- Visible lower shell of a thermal cycler's lid, round a heated platen and its wiring; 4,000 a year. Wiped with alcohol.
- Datum: middle of the hinge axis, y forward, z up, lid shut; mm.
- Deck: z -25, falling behind the hinge to -37.5 at y -18. The lid swings 92° over it.
- Steel frame inside: web underside z -13.5, y 3 to 43; M4 threads (±35, 11).
- Lid top: underside at z 31.5, curving down to 27 at x ±103, meets the shell's rim; bosses end at z 16, at x ±60, y 49.3 and 156.7; tapping screws 2.9 from below.
- Silicone skirt: snaps into an opening 140.4×98.4 centred at y 103; the platen passes through it.
- Crossing sideways, already fitted: handle shaft at y 103, z 0 (16.5 hubs follow); hinge sleeves 13 diameter with leads on top at y 0, z 0.
- Release screw: key from the right at y 67.5, z -1.4.
- Room: 174.6 wide between the latch hooks, 209 at the hinge. The handle's cheeks lie all along the narrow part; behind the handle shaft they sweep a radius of 48 about it.

This shell goes on from below after the frame, shafts and cams are together. It is an open tub, moulded in PC-ABS V0 for its visible faces and the heater wiring inside, with 2.5 mm walls.

Its sides have slots open at the top, 18 mm wide for the handle hubs and 22 mm for the hinge sleeves, so it slides up past both shafts and the hubs can follow from the sides.

Under the hinge the shell is rounded to 21 mm about the axis. This round therefore keeps 25 - 21 = 4 mm above the deck at every angle. The straight back above it reaches 44 mm from the axis and dips to z -31.3 with the lid open; the deck has fallen to -37.5 there, which leaves 6.2 mm. The shell is 174 mm wide between the hooks and widens to 206 mm at the hinge.

Two bosses take the frame's screws, and three ribs meet the web further forward, so the shell cannot rock on it. Four hollow posts rise to z 16 and bring the screws up to the lid top.

A 6 mm hole in the right side admits the key; it costs the mould one slide.

The model, in build123d:

```python
"""Lid bottom, drawn in the cycler's own coordinates: x to the user's right, y to the rear, z up, with the hinge axis at y 166, z 176."""

from functools import cache
from math import acos, atan2, cos, degrees, hypot, radians, sin, tan
from build123d import *

HALF_WIDTH, TOP, BOTTOM, REAR, SEAM = 120, 210, 8, 227, 163.5
WALL, DRAFT, LEAN = 2.5, 0.6, 0.7
SHOULDER_R, BELLY_R, CHIN_R, REAR_R = 33, 36, 55, 11
SLOPE_ANGLE = 35
SLOPE = Plane((0, -155, 138), (1, 0, 0), (0, -sin(radians(SLOPE_ANGLE)), cos(radians(SLOPE_ANGLE))))  # middle of the bezel's face
NOSE = -92.5
BEVEL = (6, 4)
BLOCK_Y = 63
CAP_D = 9.5
HINGE, PIVOT = (166, 176), (BLOCK_Y, 176)
LID_OPEN = 92
LID_X = 87
LID_FRONT = 3
LID_R = 16
LID_Z = 155
HEEL_X = 103
HEEL_Y = 132
ARM_END = 97
CHEEK_X = (94, 103)
SKIRT = (156, 114)
SKIRT_W = 9
LID_CAPS = [(-35, 155), (35, 155)]
LID_SCREWS, LID_BOSS = [(x, BLOCK_Y + y) for y in (-53.7, 53.7) for x in (-60, 60)], 192
TAIL_W = 3
FRAME_Z = 162.5
CAM_X = 73.7
ANCHOR_R, ANCHOR_ANGLE, CRANK_R, LINK = 13.5, 50, 22, 105.5
CATCH_R = 22
CATCH_ANGLE = 58
CATCH_LIFT = 13.5
CATCH_TAIL = 13
TAIL_ANGLE = 47
STOP_HEAD = 7
RELEASE_KEY = 6
CUT, KEEP = Mode.SUBTRACT, Mode.INTERSECT


def polar(r, angle, about=(0, 0)):
    return about[0] + r * cos(radians(angle)), about[1] + r * sin(radians(angle))


def crank_angle(lid):
    """Where the link holds the crank when the lid is open by so many degrees."""
    u, v = polar(ANCHOR_R, ANCHOR_ANGLE + lid, (HINGE[0] - PIVOT[0], 0))
    d = hypot(u, v)
    return degrees(atan2(v, u) + acos((d * d + CRANK_R**2 - LINK**2) / (2 * d * CRANK_R)))


HANDLE_LIFT = crank_angle(LID_OPEN) - crank_angle(0)
TAIL_SHUT = TAIL_ANGLE - HANDLE_LIFT + CATCH_LIFT
RELEASE_AT = polar((TAIL_W + STOP_HEAD) / 2, TAIL_SHUT - 90, polar(CATCH_TAIL, TAIL_SHUT, polar(CATCH_R, CATCH_ANGLE - HANDLE_LIFT, PIVOT)))
STACK = (0, BLOCK_Y)


def pad(size, start, end, at=(0, 0), r=0, draft=DRAFT, on=Plane.XY):
    """A block (width, length) or a post (diameter) that has its size at height start and narrows toward end."""
    with BuildPart() as block:
        with BuildSketch(Plane(on.from_local_coords((*at, start)), on.x_dir, on.z_dir * (1 if end > start else -1))):
            if not isinstance(size, tuple):
                Circle(size / 2)
            elif r:
                RectangleRounded(*size, r)
            else:
                Rectangle(*size)
        extrude(amount=abs(end - start), taper=draft)
    return block.part


def prism(on, points, start, end, rounds=None, grow=0, draft=0):
    """An outline extruded from start to end; rounds gives the radius at corners by their number."""
    with BuildPart() as block:
        with BuildSketch(on.offset(start)) as outline:
            Polygon(*points, align=None)
            for k, r in (rounds or {}).items():
                fillet(outline.vertices().sort_by_distance((*points[k], 0))[0], r)
            if grow:
                offset(amount=grow, kind=Kind.INTERSECTION)
        extrude(amount=end - start, dir=on.z_dir, taper=draft)
    return block.part


def notch(at, r):
    """Room for a shaft that is lowered in from above, right across the product."""
    y, z = at
    return prism(Plane.YZ, [(y - r - 1, TOP + 5), (y - r, z - r), (y + r, z - r), (y + r + 1, TOP + 5)], -HALF_WIDTH, HALF_WIDTH, {1: r - 1, 2: r - 1})


def grown(size, by):
    return tuple(s + 2 * by for s in size[:2])


def on_slope(s, n):
    return tuple(SLOPE.from_local_coords((0, s, n)))[1:]


def slope_meets(n, z):
    """y, z where the plane n above the slope reaches height z."""
    y0, z0 = on_slope(0, n)
    return y0 + (z - z0) / tan(radians(SLOPE_ANGLE)), z


@cache
def hull(inset=0, upward=False):
    """The outer form, smaller by inset all round. Its walls lean in toward the floor, or, for the top cover's inside, upward and forward."""
    lean = -DRAFT if upward else LEAN
    tip_y, tip_z = on_slope(NOSE + inset, -inset)
    chin = (tip_y + (tip_z - BOTTOM - inset) * tan(radians(SLOPE_ANGLE)), BOTTOM + inset)
    rear = [(REAR - inset + (z - SEAM) * tan(radians(lean)), z) for z in (BOTTOM + inset, TOP - inset)]
    side = Plane((HALF_WIDTH - inset, REAR, SEAM), z_dir=(1, -0.002 * upward, -tan(radians(lean))))
    with BuildPart() as body:
        add(prism(Plane.YZ, [(tip_y, tip_z), chin, *rear, slope_meets(-inset, TOP - inset)], 0, HALF_WIDTH + 10, {1: CHIN_R - inset}))
        split(bisect_by=side, keep=Keep.BOTTOM)
        mirror(about=Plane.YZ)
        flanks = lambda: body.edges().filter_by(lambda e: abs(e.center().X) > 100)
        fillet(flanks().filter_by(lambda e: e.center().Z < tip_z), BELLY_R - inset)
        fillet(flanks().group_by(Axis.Z)[-1], SHOULDER_R - inset)
        fillet(body.faces().sort_by(Axis.Y)[-1].edges(), REAR_R - inset)
        face = body.faces().filter_by(Plane(SLOPE.origin, z_dir=SLOPE.z_dir)).sort_by(SortBy.AREA)[-1]
        chamfer(face.edges(), *(b * (1 - inset / 10) for b in BEVEL), reference=face)
    return body.part


def lid_form(inset):
    """The lid's body: narrow between the cheeks, wide and round at the hinge."""
    barrel = HINGE[1] - LID_Z
    rear = [(HINGE[0] + barrel * tan(radians(37.5)), LID_Z), (198.2, TOP + 5)]
    with BuildPart() as form:
        add(prism(Plane.YZ, [(0, TOP + 5), (0, LID_Z), *rear], -HALF_WIDTH, HALF_WIDTH, {2: barrel}, -inset))
        add(pad((2 * (LID_X - inset), 300), TOP, LID_Z - 1, (0, LID_FRONT + inset + 150), LID_R - inset), mode=KEEP)
        heel = prism(Plane.YZ, [(ARM_END - 1, TOP + 5), (HEEL_Y, LID_Z + 8), (HEEL_Y + 0.2, LID_Z), *rear], -HALF_WIDTH, HALF_WIDTH, {3: barrel}, -inset)
        add(heel & pad((2 * (HEEL_X - inset), 300), TOP, LID_Z - 1, (0, HINGE[0])))
    return form.part


def lid_wells():
    return [pad(6.5, LID_Z, LID_BOSS - 2, at) for at in LID_SCREWS] + [pad(CAP_D, LID_Z, FRAME_Z - 2, at) for at in LID_CAPS]


def lid_seam():
    """The fine line round the lid's face."""
    outer, inner = (pad((2 * (LID_X - inset), 300), LID_Z, LID_Z + 0.4, (0, LID_FRONT + inset + 150), LID_R - inset, 0) for inset in (1.7, 2.3))
    return (outer - inner) & pad((2 * LID_X, 2 * HEEL_Y), LID_Z, TOP, draft=0)


with BuildPart() as tub:
    add(lid_form(0))
    add(hull(WALL), mode=KEEP)
    add(lid_form(WALL), mode=CUT)
    add([pad(9.4, LID_Z + 1, LID_BOSS, at) for at in LID_SCREWS] + [pad(CAP_D + 4, LID_Z + 1, FRAME_Z, at) for at in LID_CAPS])
    add([pad((2, 16), LID_Z + 1, FRAME_Z, (x, 134)) for x in (-64, 0, 64)])
    add([*lid_wells(), lid_seam()], mode=CUT)
    add(pad(RELEASE_KEY, CAM_X, CHEEK_X[0], RELEASE_AT, draft=0, on=Plane.YZ), mode=CUT)  # for the release screw's key, behind the cheek
    add([pad(3.2, LID_BOSS - 2, LID_BOSS, at, draft=0) for at in LID_SCREWS] + [pad(4.5, FRAME_Z - 2, FRAME_Z, at, draft=0) for at in LID_CAPS], mode=CUT)
    add([pad(grown(SKIRT, 1.2 - SKIRT_W), LID_Z, LID_Z + WALL, STACK, 4.2, 0), notch(PIVOT, 9), notch(HINGE, 11)], mode=CUT)

result = tub.part
```
